- It holds the fixed ends of a stacker's two lift chains and joins mast foot and chassis.
- Sizes are from the truck's centreline and from the face of a cross wall, toward the forks.
- Chain anchors: M16 studs at 138 left and right, 25 from the wall, nuts above and below. Each pulls up with 10.6 kN at worst.
- Two mast uprights reach from 258 to 328 out, and begin 57 from the wall.
- Chassis side plates end under the beam. Their outer faces are at 395, and their tops run from the wall to 116.
- A cable carrier ends on the beam at 86 left, 25 from the wall: M6 screws 28 to each side, and four cables pass down in a width of 19.
- The inner mast rises past at 85 from the wall. Fingers need 25 clear.
- 200 a year.

Chains that pull upward between two uprights make this a bending problem. Without any help from the wall, each pulls 10.6 kN at 120 mm from the nearest upright, which is 1.27 kN m. The weakest section is at the cable hole, where 35 mm of the 57 mm width remain. At 40 thick that gives 136 MPa, a comfortable stress for S355.

The middle is 57 wide, so it fills the space between wall and uprights, and the moving mast passes 28 away. At both ends the plate runs on outside the uprights to 116, over the side plates' tops and flush with their outer faces. It can be welded to wall, uprights and sides.

One thick plate, cut to outline, avoids a built-up box with welds beside the chain holes. Those are 17.5 for the M16 studs. The cables get a Ø22 hole, and the carrier's screws two threads 12 deep. The outer cables pass only 1.5 from that hole's wall, and on sharp edges they can chafe through. Both its mouths therefore have a 1 mm chamfer, which widens them to 24, leaves the cables 2.5 there and adds less than 1 MPa to the stress above.

The model, in build123d:

```python
"""Anchor beam. x = 0 is the truck's centreline, y runs toward the forks with the wall's face at y = -420, and z runs up from the underside."""

import math
from build123d import *

PITCH = {3: 0.5, 4: 0.7, 5: 0.8, 6: 1, 8: 1.25, 10: 1.5, 12: 1.75, 16: 2}  # ISO 261 coarse
TAP_DRILL = {3: 2.5, 4: 3.3, 5: 4.2, 6: 5, 8: 6.8, 10: 8.5, 12: 10.2, 16: 14}
CLEAR = {3: 3.4, 4: 4.5, 5: 5.5, 6: 6.6, 8: 9, 10: 11, 12: 13.5, 16: 17.5}  # ISO 273 medium
EDGE_BREAK = 0.3  # large plates that a hand meets are brushed to this chamfer after cutting


def grid(us, vs):
    return [(u, v) for u in us for v in vs]


def pm(v):
    return (-v, v)


HALF = 395
REAR_WALL = -420
SIDE_REAR = -304
RAIL_D = 160
OUTER_X = 328
OUTER_Y = -283
OUTER_FRONT = OUTER_Y - RAIL_D / 2
BEAM_T = 40
CHAIN_X = 138
SHEAVE_Y = -345
SHEAVE_R = 50
CARRIER_X = -86
CARRIER_W = 28
FIXED_RUN = SHEAVE_Y - SHEAVE_R
CARRIER_WAY = 22
WAY_CHAMFER = 1  # at both mouths of the cables' hole, which is too small for break_edges
CUT = Mode.SUBTRACT


def sin(a):
    return math.sin(math.radians(a))


def tan(a):
    return math.tan(math.radians(a))


def both(*half):
    """A symmetric outline from its right half."""
    return [*half, *[(-p[0], *p[1:]) for p in reversed(half) if p[0]]]


def outline(*points):
    """A face through corners (u, v), or (u, v, radius) where the corner is rounded."""
    corners = []
    for k, p in enumerate(points):
        here = Vector(p[0], p[1])
        if len(p) < 3 or not p[2]:
            corners.append([here])
            continue
        a, b = ((Vector(q[0], q[1]) - here).normalized() for q in (points[k - 1], points[(k + 1) % len(points)]))
        half = a.get_angle(b) / 2
        corners.append([here + a * p[2] / tan(half), here + (a + b).normalized() * (p[2] / sin(half) - p[2]), here + b * p[2] / tan(half)])
    edges = []
    for this, after in zip(corners, corners[1:] + corners[:1]):
        if len(this) == 3:
            edges.append(Edge.make_three_point_arc(*this))
        if (after[0] - this[-1]).length > 1e-5:
            edges.append(Edge.make_line(this[-1], after[0]))
    face = Face(Wire(edges))
    return face if face.normal_at().Z > 0 else -face


def holes(d, points):
    with Locations(*points):
        Circle(d / 2, mode=CUT)


def toward(at, way):
    """A place whose z axis points that way."""
    return Location(Plane(at, z_dir=way))


def tap(d, depth, points, way=(0, 0, -1)):
    """Blind threads, with the core hole three pitches deeper and the drill's point."""
    core, deep = TAP_DRILL[d] / 2, depth + 3 * PITCH[d]
    tool = Solid.revolve(Plane.XZ * outline((0, 0), (d / 2, 0), (d / 2, depth), (core, depth), (core, deep), (0, deep + core / tan(59))), 360, Axis.Z)
    add([toward(p, way) * tool for p in points], mode=CUT)


def break_edges(sheet, t, size):
    """Chamfers the cut edges on both sides of a sheet t thick, all but small round holes and the reliefs at bends. A size of 0 leaves the blank as it is cut."""
    if size:
        crosses = lambda edge: abs(edge.length - t) < 0.01
        small = lambda edge: edge.radius < 11.5 if edge.is_closed else edge.length < 5
        cuts = [face for face in sheet.faces() if any(map(crosses, face.edges()))]
        chamfer([edge for face in cuts for edge in face.edges() if not crosses(edge) and not small(edge)], size)


edge = EDGE_BREAK

with BuildPart() as beam:
    with BuildSketch():
        add(outline(*both((HALF, REAR_WALL, 1), (HALF, SIDE_REAR, 1), (OUTER_X + 1, SIDE_REAR, 1), (OUTER_X + 1, OUTER_FRONT))))
        holes(CLEAR[16], grid(pm(CHAIN_X), [FIXED_RUN]))
        holes(CARRIER_WAY, [(CARRIER_X, FIXED_RUN)])
    extrude(amount=BEAM_T)
    break_edges(beam, BEAM_T, edge)
    chamfer([e for e in beam.edges() if e.is_closed and abs(e.radius - CARRIER_WAY / 2) < 0.01], WAY_CHAMFER)
    tap(6, 12, [(CARRIER_X + x, FIXED_RUN, BEAM_T) for x in pm(CARRIER_W)])

result = beam.part
```
